An inductive switch in the robot half of a tool changer has to notice when a tool half is coupled. This pin, fixed in the tool half, is what it senses.

- Datum: the tool half's joint face, on the pin's axis.
- Below the face: an Ø4.5 H7 hole in aluminium, 10 mm deep, with a 0.3 mm chamfer. The wall to an air socket is 3.1 mm, or 2.4 mm between the chamfers at the face, and must not be overstressed.
- Above the face: when coupled, the pin stands in a pocket Ø8.4 and 7 mm deep in the other half. It must fill most of that pocket to be sensed, without touching.
- No working load, but the halves are brought together by hand and may knock it.
- Must not work loose. Indoors, 5 to 50 °C.
- 600 a year.

The switch needs a good mass of metal close by, and the pin has to survive knocks. Stainless 420 is magnetic, which suits an inductive switch, and it can be hardened. The pin is round throughout, so it is turned from bar; after hardening the shank is ground to its fit.

The head is Ø8 and stands 6 mm proud. That leaves 0.2 mm around it in the pocket and 1 mm beyond its tip. A 1.3 mm high dome lets a slightly misplaced half slide off instead of catching an edge.

The shank is much thinner than the head because of the nearby air socket. It measures 4.525 mm, a 0.025 mm press in the hole, and reaches 7 mm down, so it does not bottom. The head's shoulder stops on the joint face and sets the height. A 0.3 mm chamfer starts the shank in its hole.

CAD program (OpenSCAD, mm):

```openscad
// Target pin.

$fn = 96;

HOLE_EDGE = 0.3;
TARGET_D = 8;
TARGET_PROUD = 6;
TARGET_DOME = 1.3;
TARGET_SEAT_D = 4.5;
TARGET_SUNK = 7;
TARGET_PRESS = 0.025;  // H7/s6; its thin shank leaves a wall of 2.4 to the air socket, between the chamfers

shank = (TARGET_SEAT_D + TARGET_PRESS) / 2;
r = TARGET_D / 2;
dome_r = (r * r + TARGET_DOME * TARGET_DOME) / (2 * TARGET_DOME);
dome_angle = asin(r / dome_r);
dome_steps = 16;

// (radius, z) from the shank's tip to the dome's rim; the shoulder is z = 0.
target_pin_profile = [
    [shank - HOLE_EDGE, -TARGET_SUNK],
    [shank, HOLE_EDGE - TARGET_SUNK],
    [shank, 0],
    [r - HOLE_EDGE, 0],
    [r, HOLE_EDGE],
    [r, TARGET_PROUD - TARGET_DOME]
];

// The dome, from just inside its rim to its top on the axis.
dome = [
    for (i = [dome_steps - 1 : -1 : 0])
        let (a = dome_angle * i / dome_steps)
            [dome_r * sin(a), TARGET_PROUD - dome_r * (1 - cos(a))]
];

module target_pin() {
    rotate_extrude()
        polygon(concat([[0, -TARGET_SUNK]], target_pin_profile, dome));
}

target_pin();
```
